A jacking robot's frame stands on pins outside its two side walls. This part carries one front pin's two cheeks out from the wall. Datum: the wall's outer face (x = 0) and the base plate's top (z = 0).

- Joins the wall, which is higher than 110 mm here, and the base plate.
- Two upright cheeks, 9.5 mm thick, end against its face with edges 34.6 mm high. They span x = 31.2 to 40.7 and 103.3 to 112.8.
- The pin lies 35 mm ahead of that face and carries up to 2.7 kN upward, shared by both cheeks.
- A swinging arm passes over it at x = 64 to 80. Its underside is at z = 40.6 and dips 2.2 mm.
- Dry indoor use.
- 800 a year.

The load sits 72 mm out from the wall, so this is a short cantilever, deep at its root and low where the arm swings. A flat rib does that, laser-cut from 9.53 mm S235 and welded in with the rest of the frame.

The outer part is 34.65 mm high, level with the cheeks' edges, and leaves 6 mm under the arm, or nearly 4 when the arm dips. It runs to x = 115.8, 3 mm past the outer cheek, for the weld. Inboard of the arm the top edge climbs to 109.65 at the wall, with a 20 mm radius where the slope begins.

The low part is the weak one. The outer cheek's 1.35 kN acts 54 mm beyond the slope's foot: 73 N m on 9.53 x 34.65 gives 38 MPa in bending. The base plate, welded along the foot, takes the twist from the pin's 35 mm.

CAD program (build123d, mm):

```python
"""Outrigger, drawn lying flat: x runs out from the robot's middle, y is the height above the ground and z the thickness.
The brief's datum, the wall's outer face and the base plate's top, is at x = 108, y = 25.35 here."""

from build123d import *

PLATE = 6.35
WALL = 9.53
ARM = 15.88
BASE_Z = 19
WALL_X = 108
FLOOR = BASE_Z + PLATE
ARM_X = 180
ARM_IN = ARM_X - ARM / 2
CHEEK_GAP = 62.6
FORK = CHEEK_GAP / 2 + WALL
OUTRIGGER_TOP = 60


def outline(*corners):
    """A polygon; a third number rounds that corner."""
    with BuildSketch() as shape:
        Polygon(*[c[:2] for c in corners], align=None)
        for x, y, radius in (c for c in corners if len(c) > 2):
            fillet(shape.vertices().sort_by_distance((x, y, 0))[0], radius)
    return shape.sketch


tip = ARM_X + FORK + 3
with BuildPart() as rib:
    extrude(outline((WALL_X, FLOOR), (tip, FLOOR), (tip, OUTRIGGER_TOP, 2), (ARM_IN - 10, OUTRIGGER_TOP, 20), (WALL_X + 8, 135, 5), (WALL_X, 135)), WALL)

result = rib.part
```
